The user of a bench press pulls this bar to turn a shaft that needs about 80 N·m at full force, friction included, with a pull near 350 N on the bar's end. It slides through a 14.25 mm cross hole in the shaft's 27.94 mm hub, where an M8 stud clamps it at any point, and both ends take 18 mm wide, 21 mm long grips with an M12 × 1.25 thread 16 mm deep, which stop against the hub. The shaft is 210 mm above the bench, and with the bar centred it must turn full circles; 5,000 a year, for oily hands.

The arm settles the length. With 230 mm between the grips, and one grip against the hub, the middle of the other is 226 mm from the shaft: 80 N·m takes about 355 N. Centred, the bar reaches 136 mm with its grip and clears the bench by 74 mm.

Drawn C45 bar of 14 mm fits the hole as it comes, so only the ends are turned. At the hub's edge the bending stress is 355 × 212 / 269 mm³ = 280 MPa, against a yield of roughly 500 MPa.

Each end has 14 mm turned down for the M12 × 1.25 thread, with a 2.5 mm relief, so that the grip seats on the shoulder. Zinc plating keeps rust off where hands touch it.

The model, in CadQuery:

```python
"""Lever."""

import cadquery as cq

M12 = 12
CHAMFER = 1
LEVER_D = 14
LEVER_L = 230
END_L, RELIEF_D, RELIEF_W = 14, 10.2, 2.5  # the lever's ends are threaded M12 x 1.25

shoulder, tip = LEVER_L / 2, LEVER_L / 2 + END_L
end = [
    (LEVER_D / 2, shoulder),
    (RELIEF_D / 2, shoulder),
    (RELIEF_D / 2, shoulder + RELIEF_W),
    (M12 / 2, shoulder + RELIEF_W),
    (M12 / 2, tip - CHAMFER),
    (M12 / 2 - CHAMFER, tip),
    (0, tip),
]
profile = end + [(x, -y) for x, y in reversed(end)]

lever = cq.Workplane("XZ").polyline(profile).close().revolve(360, (0, 0, 0), (0, 1, 0))

result = lever
```
